At the top of a toy robot's left arm two shells close round a hinge tongue and round the spigot on which the arm twists by ±90°; the rear shell is wanted, 100,000 a year. From the lift pin and the parting plane, the tongue is 8.6 mm thick and 18.4 mm round, with an eye 6 mm long and a 4 × 1.5 mm O-ring on its rear face, and the front shell sends a 4 mm boss through it to 4.97 mm behind the parting and a 1.75 mm peg 6.9 mm outward and 9.1 mm down. The tongue's neck, as thick and 10 mm high, comes from the body's side; the arm lifts on it from 0 to 85°, where the neck's stop face lies 2.3 mm below the pin on the outer side. The spigot, 10 mm across, comes up through the shell's lower end at −21 mm, with a 10 × 1.5 mm O-ring under a 14.6 mm flange whose underside is at −16.8 mm and a half-moon crown from −14.8 to −11.4 mm, its flat 4.03 mm in front of the axis at mid-twist; loads are 1 N m in lift, 0.75 N m in twist and a 70 N pull.

Everything below the shoulder hangs on the lower ends of the two shells, so the floor here is 3 mm thick, where the other walls are 1.8 mm. It is moulded in ABS.

The floor has half of a 10.25 mm hole. Round it a flat spot face, 14.6 mm across, lets the O-ring lie level under the flange, squeezed by 22%. A chamfer and a ramp at the parting squeeze the ring gradually as the shell closes.

For the twist's stop, a rib 8 mm wide stands behind the crown. At either end of the travel the crown's flat lands on the rib's flank: 0.75 N m at about 4.5 mm is 165 N, on 3.1 × 3.1 mm, or 17 MPa.

On the lift axis a 6.6 mm tube presses the tongue's rear O-ring and takes the front shell's boss in a socket 0.8 mm deep. A single 2 mm screw there closes both shells. One screw wouldn't stop them turning on each other, so a 2 mm hole takes the front shell's peg.

The part in CadQuery (millimetres):

```python
"""Left shoulder back."""

import math
import cadquery as cq

SEAM_Z = -21
WALL, DRAFT = 1.8, 0.7
SLOPE, STEEP = math.tan(math.radians(DRAFT)), math.tan(math.radians(1.1))  # long bosses take more draft
PLAY = 0.25  # on the diameter of a moulded pivot
SCREW_CLEAR, SCREW_WELL, SCREW_BOSS, SCREW_TUBE = 2.3, 4.2, 4, 6.6
SCREW_PLAY = 0.2  # of a boss in its socket
FLOOR, SOCKET = 1.6, 0.8  # under a screw's head; how far a boss enters its mate
CORD = 1.5
TWIST_D, TWIST_SPOT, TWIST_RIB = 10, 7.3, 8
SQUEEZED = 0.78
LEAD_IN, RAMP = 0.3, 15  # a seat's edges fall away by this share of the cord, at the parting on a ramp of so many degrees
SPOT_FACE = 0.3  # a spot face reaches so far over its seat, clear of the floor's draft
Y = cq.Vector(0, 1, 0)


def lathe(profile, x=0, z=0):
    """A feature revolved along y from (radius, y) corners; the first and the last are joined to the axis."""
    corners = [(0, profile[0][1]), *profile, (0, profile[-1][1])]
    return cq.Workplane("XY", origin=(x, 0, z)).polyline(corners).close().revolve(360, (0, 0, 0), (0, 1, 0))


def slab(z0, z1, past=0):
    """All on one side of the parting between two heights, with draft."""
    rise = SLOPE * (50 + past)
    return (
        cq.Workplane("YZ")
        .polyline([(-past, z0), (50, z0 + rise), (50, z1 - rise), (-past, z1)])
        .close()
        .extrude(80, both=True)
    )


SHOULDER = [(-22, -9.7, 9.7, 10.3, 2.4, 2.4, 0), (-10, -9.7, 10, 10.7, 2.6, 2.6, 0), (0, -10.3, 10.3, 11.2, 2.8, 2.8, 0), (5, -9.6, 9.2, 10.9, 2.8, 2.8, 0),
            (9, -6.6, 5.8, 9.6, 2.8, 2.8, 0), (11, -2.5, 1.5, 6.5, 2.8, 2.8, 0)]


def oval(u0, u1, height, n0, n1, crown):
    """Control points of half an oval section. Fullness 2 is an ellipse, 6 nearly square. It leans in from the parting, for draft."""
    points = []
    for k in range(17):
        turn, (end, n) = k * math.pi / 16, (u0, n0) if k < 8 else (u1, n1)
        out, up = round(abs(math.cos(turn)), 9) ** (2 / n), height * round(math.sin(turn), 9) ** (2 / n)
        points.append((crown + (end - crown - math.copysign(2 * SLOPE * up, end - crown)) * out, up))
    return points


def even(rows, step=2.5):
    """Rows at even steps, on curves that pass through the given ones and never overshoot them."""
    gaps = [math.hypot(b[0] - a[0], max(abs(v - u) for u, v in zip(a[1:4], b[1:4]))) for a, b in zip(rows, rows[1:])]
    rates = [[(v - u) / h for u, v in zip(a, b)] for a, b, h in zip(rows, rows[1:], gaps)]
    slopes = [rates[0], *([2 * p * q / (p + q) if p * q > 0 else 0 for p, q in zip(a, b)] for a, b in zip(rates, rates[1:])), rates[-1]]
    out, count = [], min(max(round(sum(gaps) / step), 14), 36)
    for i in range(count):
        s, k = i * sum(gaps) / (count - 1), 0
        while k < len(gaps) - 1 and s > gaps[k]:
            s, k = s - gaps[k], k + 1
        t, h = s / gaps[k], gaps[k]
        out.append([(1 + 2 * t) * (1 - t) ** 2 * a + t * (1 - t) ** 2 * h * p + t * t * (3 - 2 * t) * b + t * t * (t - 1) * h * q
                    for a, b, p, q in zip(rows[k], rows[k + 1], slopes[k], slopes[k + 1])])
    return out


def inset(net, depth):
    """A net of control points, moved inward along its normals. Its edges stay in the parting, and its end rows stay level."""
    moved = []
    for i, row in enumerate(net):
        below, above, line = net[max(i - 1, 0)], net[min(i + 1, len(net) - 1)], []
        for j, p in enumerate(row):
            if 0 < j < len(row) - 1:
                along = row[j + 1] - row[j - 1]
            else:
                along = Y * (1 if j == 0 else -1)
            normal = along.cross(above[j] - below[j]).normalized()
            if normal.dot(p - (row[0] + row[-1]) * 0.5) < 0:
                normal = normal * -1
            if j in (0, len(row) - 1):
                normal = cq.Vector(normal.x, 0, normal.z).normalized()
            line.append(p - normal * depth)
        level = sum(p.z for p in line) / len(line)
        moved.append([cq.Vector(p.x, p.y, level) for p in line] if i in (0, len(net) - 1) else line)
    return moved


def curve(points):
    """The even cubic B-spline of these control points, drawn through its knots."""
    inner = len(points) - 3
    knots = [
        points[0],
        points[1] * (1 / 4) + points[2] * (7 / 12) + points[3] * (1 / 6),
        *[(points[k] + points[k + 1] * 4 + points[k + 2]) * (1 / 6) for k in range(2, inner - 1)],
        points[-2] * (1 / 4) + points[-3] * (7 / 12) + points[-4] * (1 / 6),
        points[-1],
    ]
    ends = [(points[1] - points[0]) * (3 * inner), (points[-1] - points[-2]) * (3 * inner)]
    return cq.Edge.makeSpline(knots, tangents=ends, parameters=[k / inner for k in range(inner + 1)], scale=False)


def half_form(rows, depth=0):
    """A smooth half body, depth under the skin. It reaches past the parting, to be trimmed there."""
    past = 1 + 0.3 * depth
    net = [[cq.Vector(u, w, row[0]) for u, w in oval(*row[1:])] for row in even(rows)]
    if depth:
        net = inset(net, depth)
    net = [[row[0] - Y * past, *row, row[-1] - Y * past] for row in net]
    wires = [cq.Wire.assembleEdges([curve(row), cq.Edge.makeLine(row[-1], row[0])]) for row in net]
    return cq.Workplane(obj=cq.Solid.makeLoft(wires))


TONGUE_D, TONGUE_HALF, EYE_HALF = 18.4, 4.3, 3
RING_FACE = EYE_HALF + SQUEEZED * CORD  # the tongue's eye has an O-ring on each side
HINGE_JOINT = RING_FACE + SOCKET
HUB_NECK = 5
SLOT_END = -2.3  # of the shoulder's slot, on the outer side
SHOULDER_FLOOR = 3  # carries the whole arm's bending
TWIST_SEAT = SEAM_Z + SHOULDER_FLOOR
TWIST_FLANGE = 2
TWIST_CROWN = 3.4
TWIST_BORE = 5.4
TWIST_TOP = TWIST_SEAT + SQUEEZED * CORD + TWIST_FLANGE


def shoulder_form(depth=0):
    """The half shell's outside, or the room in it."""
    rows = SHOULDER[:-1] if depth else SHOULDER
    return half_form(rows, depth).intersect(slab(SEAM_Z + depth * SHOULDER_FLOOR / WALL, 12, 3 if depth else 0))


def tongue_slot():
    """Room for the tongue, with draft toward the parting."""
    slot = [(-14, -HUB_NECK - 0.05), (-3, -HUB_NECK - 0.05), (3, SLOT_END), (14, SLOT_END), (14, 14), (-14, 14)]
    tip, root = TONGUE_HALF + 0.2, -1
    grow = SLOPE * (tip - root)
    lean = grow * math.tan(math.atan2(SLOT_END + HUB_NECK + 0.05, 6) / 2)
    return (
        cq.Workplane("XZ", origin=(0, tip, 0))
        .polyline(slot)
        .close()
        .workplane(offset=tip - root)
        .polyline([(u + lean, v - grow) for u, v in slot])
        .close()
        .loft(ruled=True)
    )


def twist_opening():
    """The twist pivot's bore. Its seat is spot-faced under the flange, so that the O-ring lies level and the lead-in runs out on it."""
    deep, r, reach = LEAD_IN * CORD, (TWIST_D + PLAY) / 2, TWIST_D / 2 + CORD + 0.1
    profile = [
        (0, SEAM_Z - 1),
        (-r, SEAM_Z - 1),
        (-r, TWIST_SEAT - deep),
        (-r - deep, TWIST_SEAT),
        (-TWIST_SPOT, TWIST_SEAT),
        (-TWIST_SPOT, TWIST_SEAT + SPOT_FACE),
        (-r, TWIST_SEAT + SPOT_FACE),
        (-r, TWIST_SEAT + 1),
        (0, TWIST_SEAT + 1),
    ]
    hole = cq.Workplane("YZ").polyline(profile).close().revolve(360, (0, 0, 0), (0, 1, 0))
    run = (deep + 0.15) / math.tan(math.radians(RAMP))
    ramp = (
        cq.Workplane("YZ", origin=(0, 0, TWIST_SEAT))
        .polyline([(0, -deep - 0.05), (run, 0.1), (-run, 0.1)])
        .close()
        .extrude(reach, both=True)
    )
    return hole.union(ramp)


PEG_X, PEG_Z = 6.9, -9.1  # keeps the halves in line


def seat_outline(y):
    """The section of the peg's seat, which widens by its draft."""
    grow = SLOPE * y
    half, radius = 1.8 + grow, 1.7 + grow
    mid = radius * math.sqrt(0.5)
    return (
        cq.Workplane("XZ", origin=(PEG_X, y, PEG_Z))
        .moveTo(4 + grow, -half)
        .lineTo(4 + grow, half)
        .lineTo(-0.1, half)
        .threePointArc((-0.1 - mid, 0.1 + mid), (-half, 0.1))
        .lineTo(-half, -0.1)
        .threePointArc((-0.1 - mid, -0.1 - mid), (-0.1, -half))
        .close()
        .val()
    )


# The boss that takes a screw's head. It meets the other half's boss at the joint.
tube_tip = HINGE_JOINT - SOCKET
boss = lathe([(SCREW_TUBE / 2, tube_tip), (SCREW_TUBE / 2 + STEEP * (15 - tube_tip), 15)])

seat = cq.Workplane(obj=cq.Solid.makeLoft([seat_outline(0), seat_outline(15)], True))

stop_tip, stop_height = TWIST_BORE / 2 + 0.3, TWIST_CROWN - 0.1
stop_grow = 2 * SLOPE * (15 - stop_tip)
stop = (
    cq.Workplane("XZ", origin=(0, stop_tip, TWIST_TOP + 0.3 + stop_height / 2))
    .rect(TWIST_RIB, stop_height)
    .workplane(offset=stop_tip - 15)
    .rect(TWIST_RIB + stop_grow, stop_height + stop_grow)
    .loft(ruled=True)
)

# Socket, clearance hole and head recess of the boss
socket = (SCREW_BOSS + SCREW_PLAY) / 2
well = lathe([
    (socket + 0.15, HINGE_JOINT - SOCKET - 0.2),
    (socket, HINGE_JOINT - 0.4),
    (socket, HINGE_JOINT),
    (SCREW_CLEAR / 2, HINGE_JOINT),
    (SCREW_CLEAR / 2, HINGE_JOINT + FLOOR),
    (SCREW_WELL / 2, HINGE_JOINT + FLOOR),
    (SCREW_WELL / 2 + STEEP * (15 - HINGE_JOINT), 15),
])

# A blind hole for the peg, with a lead-in
peg_bore = lathe([(1.35, -0.1), (1, 0.25), (1 - 0.75 * SLOPE * 4, 4)], PEG_X, PEG_Z)

tongue_r, tongue_tip = (TONGUE_D + 0.4) / 2, TONGUE_HALF + 0.2
part = (
    shoulder_form()
    .cut(shoulder_form(WALL))
    .cut(tongue_slot())
    .cut(lathe([(tongue_r + SLOPE * (tongue_tip + 1), -1), (tongue_r, tongue_tip)]))
    .cut(twist_opening())
)

# Bosses and ribs, cut off in the middle of the wall on which they stand
core = shoulder_form(WALL / 2)
for feature in (boss, seat, stop):
    part = part.union(feature.intersect(core))

result = part.cut(well).cut(peg_bore)
```
